- Keeps a hand-turned shaft from sliding out of its housing.
- Datum: the housing's end face, z outward. The face is a ring of 29 mm outside and 20 mm inside diameter.
- The shaft is 19.95 mm across and ends at z 13.
- It has a flat 8 mm long, centred at z 6.1 and 9 mm from the shaft's axis.
- An M6 × 8 set screw bears on that flat and must not stand proud.
- The running gap to the housing is 0.1 mm.
- The drive makes no end thrust; only sideways knocks on the lever reach this part.
- Oily workshop; it must come off for service.
- 4,000 a year.

With only knocks to resist, a plain ring is enough. It is turned, bored and parted off from free-cutting steel 11SMnPb30, then blackened.

The length of 12 mm puts the screw in the middle, over the flat, and ends 0.9 mm short of the shaft's end. The outside is 36 mm, which leaves a wall of 8 mm. The 8 mm screw, standing on a flat 9 mm from the axis, ends at 17 mm and so fills 7 mm of that wall: more than one screw diameter of thread. With an outside of 34 mm it would be flush only at the middle of its end: 3 mm to either side that round has fallen to 16.73 mm, so the screw's rim would stand up to 0.27 mm proud, which is not allowed. At 36 mm the round is 17.75 mm out at the rim, and the screw lies 0.75 mm below it. The bore is 20 mm, and 0.5 mm chamfers break the outer edges.

The model, in CadQuery:

```python
"""Collar. The origin is its middle, which lies at z 6.1 from the housing's end face; z points outward."""

import cadquery as cq

M6 = 6
FAR_BORE_D = 20
BREAK = 0.5
COLLAR_D = 36  # keeps the whole end of the set screw below the round
COLLAR_L = 12

collar = (
    cq.Workplane("XY")
    .cylinder(COLLAR_L, COLLAR_D / 2)
    .edges("%CIRCLE")
    .chamfer(BREAK)
    .faces(">Z")
    .workplane()
    .hole(FAR_BORE_D)
)
collar = collar.cut(cq.Workplane("YZ").circle(M6 / 2).extrude(COLLAR_D))

result = collar
```
